- This part closes the end of a 140 x 260 x 8 beam tube and carries an electrical box of about 15 kg on its outer face.
- Datum: the tube's axis; "front" is the operator's side.
- Box fixings, M6: 100 in front and 50 behind, each at 35 below and 225 above.
- Weld nuts, 24 x 13, stand out of the box's back: 90 in front and 30 behind at 165 above; 100 in front and 40 behind at 75 above.
- Cables pass from box to beam on the axis, through a 60 mm grommet.
- One M5 earth point: 50 in front, 40 below.
- An adjuster lug, 13 wide and 30 high, must pass along the beam, centred 117.5 in front and 79 below, while the box is off: the box reaches down to 70 below. With the box on, a key must still reach the lug's screw, on the same centre.
- Behind the tube's rear face nothing may stick out.
- Dusty hall; 12 a year.

A flat plate does both jobs: it is welded over the tube's end and extends beyond it to reach the box's screws. I laser cut it from 10 mm S235. That gives the M6 screws ten millimetres of thread, so no nuts are needed inside a beam that is closed once welded.

The plate is 192 wide and 435 high. Its rear edge is flush with the tube. The front edge lies 122 mm from the axis, 22 mm beyond the front screws.

The adjuster lug would hit that edge, so a notch 14 deep and 36 high clears it by 3 mm on each side. Four 28 mm holes take the weld nuts, whose diagonal is just under 27, and the box sits flat. A 60 mm hole on the axis takes the cable grommet.

The model, in OpenSCAD:

```openscad
// Beam cap. x = 0 is its face on the tube's end, and z = 0 the height of the tube's axis, which lies at y = -330; the front is toward -y.

$fn = 96;

PM = [-1, 1];
BEAM_Y = -400;
BEAM_D = 140;
BEAM_Z = 2350;
BEAM_MID = BEAM_Y + BEAM_D / 2;
BEAM_BACK = BEAM_Y + BEAM_D;
CAP_HOLE = 60;
PULLEY_Z = 2271;
TRACK_LUG = [12, 13, 30];
CAP_T = 10;
CAP_Y = [-452, BEAM_BACK];
CAP_Z = [2165, 2600];
BLUE_AT = [-360, 2525];  // y, z
BLUE_SCREWS = [for (x = [-70, 80], z = [-210, 50]) [x, z]];
VALVES_AT = [0, -10];
VALVE_SCREWS = 60;
TERMINALS_AT = [0, -100];
TERMINAL_SCREWS = 70;
BLUE_EARTH = [-20, -215];
BLUE_FITTINGS = [
    for (row = [[VALVES_AT, VALVE_SCREWS], [TERMINALS_AT, TERMINAL_SCREWS]], s = PM)
        row[0] + [s * row[1], 0]
];


module holes(d, spots) {
    for (spot = spots)
        translate(spot) circle(d = d);
}

module rounded(w, h, r) {
    offset(r = r) square([w - 2 * r, h - 2 * r], center = true);
}

// The cap's outline, drawn in y, z
module profile() {
    difference() {
        translate([CAP_Y[0], CAP_Z[0] - BEAM_Z])
            square([CAP_Y[1] - CAP_Y[0], CAP_Z[1] - CAP_Z[0]]);
        translate(BLUE_AT - [0, BEAM_Z]) {
            holes(6, BLUE_SCREWS);
            holes(28, BLUE_FITTINGS);
            holes(5, [BLUE_EARTH]);
        }
        holes(CAP_HOLE, [[BEAM_MID, 0]]);
        // lets the adjuster lug pass, and a key reach its screw
        translate([CAP_Y[0], PULLEY_Z - BEAM_Z])
            rounded(28, TRACK_LUG[2] + 6, 3);
    }
}

rotate([90, 0, 90])
    linear_extrude(height = CAP_T)
        profile();
```
